- Pulls a centrifuge lid and rotor down onto the spindle, with up to 2.7 kN at 3 N m, and works as the lid's vent valve.
- Datum: the rotor hub's top face, up positive.
- Spindle: end face at −25.3 mm, tapped 5/16-24 UNF, 16 mm deep. Just below that face the way narrows to 10 mm between two drive pins.
- Lid: 20 mm bore from −3.5 to 19 mm, then a 10 mm hole up to 22 mm. Two 1.2 mm ports at 5.25 mm must be shut when tied down and open before the thread lets go.
- Knob bush: blind 10 mm bore from 23.5 to 36.5 mm, with a 4 mm cross pin at 29 mm.
- The lid must be able to settle before the thread catches.
- Wet with spills, water and ethanol. 600 a year.

Everything lies on one axis, so this is one turned piece, 74 mm long, in 303 stainless, which cuts freely and is passivated against the wet.

The 5/16-24 thread engages about 9.7 mm. At 2.7 kN its 37.4 mm² stress area sees 72 MPa. A plain 6.4 mm pilot, 3 mm long, finds the hole first.

The piston is 19.96 mm across, for 0.04 mm play under grease, and spans −2 to 8 mm, so it covers the ports. It can rise 11 mm to the lid's ceiling, more than the engagement, so the lid settles freely. The ports are fully open after 7.9 mm, while some thread still holds.

Above it a 9.94 mm shank ends 0.5 mm short of the bush's blind end and has a 4 mm cross hole for the pin. Centre holes at both ends support the slender stem.

The part in FreeCAD (millimetres):

```python
"""Tie-down stem."""

import FreeCAD as App
import Part
from FreeCAD import Vector
from math import radians, tan

HUB_Z = 124
EDGE = 0.5
SHOULDER_Z = 111
INSERT_H = 30
SEAT_H = 18
DISH_Z = 22
FIT, PLAY = 0.04, 0.06  # on the diameter: piston, shank
PISTON_D = 20
CEILING_Z = 19
GUIDE_D = 10
WASHER_T = 1.5
KNOB_Z = DISH_Z + WASHER_T
BUSH_DEPTH = 13
CROSS_D = 4
CROSS_Z = 5.5
STEM_THREAD = 25.4 * 5 / 16
ENGAGED = 10
PILOT_D = 6.4
PILOT_L = 3
THREAD_Z = SHOULDER_Z - INSERT_H + SEAT_H - HUB_Z - ENGAGED
STEM_TIP, STEM_TOP = THREAD_Z - PILOT_L, KNOB_Z + BUSH_DEPTH - 0.5
STEM_LIFT = ENGAGED + 1  # the stem slides up freely, so that the lid settles before the thread catches
PISTON_H = 10  # the greased piston covers the ports until the knob is unscrewed
PISTON_Z = CEILING_Z - STEM_LIFT - PISTON_H
CENTRE_L = 2  # 60 degree centre holes
CENTRE_R = CENTRE_L * tan(radians(30))
PISTON_R, SHANK_R = (PISTON_D - FIT) / 2, (GUIDE_D - PLAY) / 2
STEM_LOWER = [(0, STEM_TIP + CENTRE_L), (CENTRE_R, STEM_TIP), (PILOT_D / 2, STEM_TIP, -1), (PILOT_D / 2, THREAD_Z - 0.8), (STEM_THREAD / 2, THREAD_Z),
              (STEM_THREAD / 2, PISTON_Z, 1), (PISTON_R, PISTON_Z, -0.3)]
STEM_UPPER = [(PISTON_R, PISTON_Z + PISTON_H, -0.3), (SHANK_R, PISTON_Z + PISTON_H, 0.4), (SHANK_R, STEM_TOP, -EDGE), (CENTRE_R, STEM_TOP), (0, STEM_TOP - CENTRE_L)]


def half_section(corners):
    """The face within the corners, with their fillets and chamfers."""
    points = [Vector(corner[0], 0, corner[1]) for corner in corners]
    edges = []
    start = points[0]
    for i in range(1, len(corners)):
        point = points[i]
        if len(corners[i]) == 2:
            edges.append(Part.LineSegment(start, point).toShape())
            start = point
            continue
        # a right-angled corner, cut back by its size on both sides
        size = corners[i][2]
        before = point + (points[i - 1] - point).normalize() * abs(size)
        after = point + (points[i + 1] - point).normalize() * abs(size)
        edges.append(Part.LineSegment(start, before).toShape())
        if size > 0:
            centre = before + after - point
            middle = centre + (point - centre).normalize() * size
            edges.append(Part.Arc(before, middle, after).toShape())
        else:
            edges.append(Part.LineSegment(before, after).toShape())
        start = after
    edges.append(Part.LineSegment(start, points[0]).toShape())
    return Part.Face(Part.Wire(edges))


stem = half_section([*STEM_LOWER, *STEM_UPPER]).revolve(Vector(0, 0, 0), Vector(0, 0, 1), 360)
cross_hole = Part.makeCylinder(CROSS_D / 2, 2 * GUIDE_D, Vector(-GUIDE_D, 0, KNOB_Z + CROSS_Z), Vector(1, 0, 0))

result = stem.cut(cross_hole)
Part.show(result)
```
